We need the piece that carries a strain wave gear in front of a motor and keeps the gear's grease out of it. Heights run forward from its rear joint face.

- Motor housing: 65.93 mm spigot up to 7.5 mm; windings, 56.4 mm across, up to 12 mm. Four M3 screws enter 7.8 mm on a 72 mm circle, from 30°; a 3 mm dowel stands 4 mm high at 0°.
- Gear: seat at 14.5 mm, outside 80 mm, pilot bore 60 mm, 2.3 mm deep. Twelve M3 screws enter 5.5 mm on a 74 mm circle, from 15°. Four screw heads, 5.5 mm across and 3 mm high, stand out of its seat on that circle, from 0°. Four M2.5 × 20 screws from the rear, on a 73 mm circle from 60°, hold it during mounting. A 64 × 1 mm O-ring in its seat needs an unbroken face from 63.7 to 66.3 mm across.
- Shaft seal: 15 × 26 × 7 mm, starting at 14.5 mm. The gear is hollow, 42.5 mm wide, up to its turning wave generator at 27.5 mm.

It bears 0.8 N m of torque and, through the twelve screws, 22 N m of tilt. Yearly need: 1,000.

Gear pilot and seal seat must share one axis, so both are turned in one chucking, in soft jaws bored in place. The material is 6061-T6 bar, which needs no die at 1,000 a year.

The seal sits in a neck that reaches into the gear's empty middle, so it adds no length behind the seat. The neck is 32 mm outside, with a 3 mm wall, and ends 5 mm short of the wave generator. A ledge with a 20 mm hole stops the seal.

The web beside the neck is 3 mm thick and stays 1 mm off the windings. The gear centres on a 59.98 mm spigot, 1.5 mm high.

Four milled notches, 6 mm wide and 3.5 mm deep, clear the gear's screw heads by 0.5 mm in depth. They end at 68 mm across, outside the O-ring. The outer threads are 7 mm deep. Counterbores of 5 mm for the M2.5 heads leave 1 mm of wall on each side.

The model, in CadQuery:

```python
"""Front housing. Its origin is on the rear joint face; the Z_ heights count from the rear of the whole joint module, 38.5 further back."""

import math
import cadquery as cq

Z_FRONT_HOUSING = 38.5
Z_GEAR = 53
BODY_D = 80
EDGE = 0.3  # broken edges and seams
LEAD = 0.5  # lead-in chamfers
SLIP = 0.03  # play of the dowel, given to its hole
CLOSE = 0.02  # taken off the spigot, which is g5 in the gear's H7 bore
M3 = 3
M3_CORE = 2.5
RUN_OUT = 1.5  # core hole below a blind thread
DRILL_POINT = 140
OUTER_PCD = 74
OUTER_SCREWS = 12
OUTER_START = 15
OUTER_THREAD = 7
NOTCHES = 4
NOTCH_W = 6
NOTCH_DEPTH = 3.5
KEEPER_PCD = 73
KEEPERS = 4
KEEPER_START = 60
KEEPER_CBORE_D = 5  # more room round the head than the hole leaves the shank, and 1 of wall each side
KEEPER_CBORE = 2.8
M25_CLEAR = 2.9
PILOT_D = 66
TIE_PCD = 72
TIES = 4
TIE_START = 30
TIE_THREAD = 9.5
DOWEL_D = 3
DOWEL_HOLE = 5
FRONT_DOWEL_ANGLE = 0
Z_WALL = 51.5
GEAR_SPIGOT = 1.5
GEAR_PILOT_D = 60
SHAFT_SEAL = (15, 26, 7)  # shaft, outside, width
SEAL_LEDGE_D = 20
Z_SHAFT_SEAL = 53
NECK_D = 32
Z_NECK = 61
SEAL_LEAD = (0.3, 0.8)  # of its seat: 20 degrees
Z_STACK = 36
STATOR_D = 60
STACK = 10


def outline(origin, *corners):
    """A turned outline as (diameter, z) about the piece's origin, from corners (diameter, height) or (diameter, height, chamfer)."""
    points = []
    for k, (d, z, *chamfered) in enumerate(corners):
        for other in (corners[k - 1], corners[(k + 1) % len(corners)]) if chamfered else ():
            share = chamfered[0] / math.hypot((other[0] - d) / 2, other[1] - z)
            points.append((d + (other[0] - d) * share, z + (other[1] - z) * share - origin))
        if not chamfered:
            points.append((d, z - origin))
    return points


def half_section(points):
    """The sketch that is revolved about z."""
    return cq.Workplane("XZ").polyline([(d / 2, z) for d, z in points]).close()


def drilled(d, depth, way, mouth_d=None, mouth_depth=0):
    """A blind hole that ends in the drill's point; it runs from z = 0 up (way 1) or down (-1), and its first length may be a thread."""
    point = d / 2 / math.tan(math.radians(DRILL_POINT / 2))
    mouth = [(mouth_d, 0), (mouth_d, mouth_depth), (d, mouth_depth)] if mouth_d else [(d, 0)]
    section = half_section([(across, way * z) for across, z in [(0, 0), *mouth, (d, depth), (0, depth + point)]])
    return section.revolve(360, (0, 0, 0), (0, 1, 0))


def polar(radius, angle, z=0):
    return (radius * math.cos(math.radians(angle)), radius * math.sin(math.radians(angle)), z)


FRONT_HOUSING_OUTLINE = outline(
    Z_FRONT_HOUSING,
    (SHAFT_SEAL[1] + 2 * SEAL_LEAD[0], Z_NECK), (NECK_D, Z_NECK, EDGE), (NECK_D, Z_GEAR + GEAR_SPIGOT), (GEAR_PILOT_D - CLOSE, Z_GEAR + GEAR_SPIGOT, EDGE),
    (GEAR_PILOT_D - CLOSE, Z_GEAR), (BODY_D, Z_GEAR, EDGE), (BODY_D, Z_FRONT_HOUSING, EDGE), (PILOT_D, Z_FRONT_HOUSING, LEAD),
    (PILOT_D, Z_STACK + STACK + LEAD), (STATOR_D, Z_STACK + STACK + LEAD, EDGE), (STATOR_D, Z_WALL), (SEAL_LEDGE_D, Z_WALL, LEAD),
    (SEAL_LEDGE_D, Z_SHAFT_SEAL), (SHAFT_SEAL[1], Z_SHAFT_SEAL), (SHAFT_SEAL[1], Z_NECK - SEAL_LEAD[1]))

top = Z_GEAR - Z_FRONT_HOUSING
housing = half_section(FRONT_HOUSING_OUTLINE).revolve(360, (0, 0, 0), (0, 1, 0))

keepers = cq.Workplane("XY").polarArray(KEEPER_PCD / 2, KEEPER_START, 360, KEEPERS)
housing = housing.cut(keepers.circle(M25_CLEAR / 2).extrude(top))
keeper_heads = cq.Workplane("XY").polarArray(KEEPER_PCD / 2, KEEPER_START, 360, KEEPERS)
housing = housing.cut(keeper_heads.circle(KEEPER_CBORE_D / 2).extrude(KEEPER_CBORE))

notches = (
    cq.Workplane("XY", origin=(0, 0, top))
    .polarArray(BODY_D / 2, 0, 360, NOTCHES)
    .slot2D(BODY_D - OUTER_PCD + NOTCH_W, NOTCH_W)
    .extrude(-NOTCH_DEPTH)
)
housing = housing.cut(notches)

outer_thread = drilled(M3_CORE, OUTER_THREAD + RUN_OUT, -1, M3, OUTER_THREAD).val()
housing = housing.cut(
    cq.Workplane("XY", origin=(0, 0, top))
    .polarArray(OUTER_PCD / 2, OUTER_START, 360, OUTER_SCREWS)
    .eachpoint(lambda loc: outer_thread.moved(loc), True)
)

tie_thread = drilled(M3_CORE, TIE_THREAD + RUN_OUT, 1, M3, TIE_THREAD).val()
housing = housing.cut(
    cq.Workplane("XY")
    .polarArray(TIE_PCD / 2, TIE_START, 360, TIES)
    .eachpoint(lambda loc: tie_thread.moved(loc), True)
)

dowel_hole = drilled(DOWEL_D + SLIP, DOWEL_HOLE, 1)
housing = housing.cut(dowel_hole.translate(polar(TIE_PCD / 2, FRONT_DOWEL_ANGLE)))

result = housing
```
